When the mains fail, a vacuum blower must run on for a few seconds so that its load does not drop at once. Design the energy store for its free shaft end: at least 2 kJ at 2,840 rpm, and no more than 9 kg, since it overhangs the bearing.

Datum is the shaft's shoulder. The seat is 20 mm in diameter and 19.5 mm long, with an M8 thread in its end. A 6 x 6 x 16 mm parallel key starts 1 mm from the shoulder. A 30 mm washer, 3 mm thick, and an M8 hexagon screw hold the part on. The blower's lid lies 6 mm behind the shoulder. A guard of 232 mm bore surrounds the space, and its floor is 44 mm in front of the shoulder. The motor starts with 12 N·m. Yearly need: 150.

Energy grows with the square of the radius, so the mass belongs at the rim. I take 220 mm outside, which leaves 6 mm to the guard all round, and 36 mm of width, which leaves 8 mm in front.

A recess of 170 mm diameter thins the middle to a 20 mm web. The wheel then weighs 7.8 kg with an inertia of 0.055 kg·m², and stores ½ x 0.055 x 297² = 2.4 kJ. The web is 0.5 mm longer than the shaft seat, so the washer clamps the wheel and not the shaft. Washer and screw head sit inside the recess.

It is turned from C45 bar, with a 2 mm radius at the foot of the recess. The keyway is broached through, 6 mm wide and 12.8 mm from the axis. At starting torque the key's flank sees 1.2 kN on 40 mm², or 30 MPa. Rim speed is 33 m/s, which stresses the steel very little.

CAD program (CadQuery, mm):

```python
"""Flywheel."""

import cadquery as cq

SHAFT_D = 20
FLY_D = 220
FLY_T = 36
FLY_RECESS = 170
FLY_WEB = 20
KEY = 6
KEYWAY = 12.8

r, bore = FLY_D / 2, SHAFT_D / 2

part = (
    cq.Workplane("XZ")
    .moveTo(bore, 0.5)
    .lineTo(bore + 0.5, 0)
    .lineTo(r - 1, 0)
    .lineTo(r, 1)
    .lineTo(r, FLY_T - 1)
    .lineTo(r - 1, FLY_T)
    .lineTo(FLY_RECESS / 2, FLY_T)
    .lineTo(FLY_RECESS / 2, FLY_WEB + 2)
    .tangentArcPoint((-2, -2))
    .lineTo(bore, FLY_WEB)
    .close()
    .revolve(360, (0, 0), (0, 1))
)

keyway = cq.Workplane("XY").center(KEYWAY / 2, 0).rect(KEYWAY, KEY).extrude(200, both=True)

result = part.cut(keyway)
```
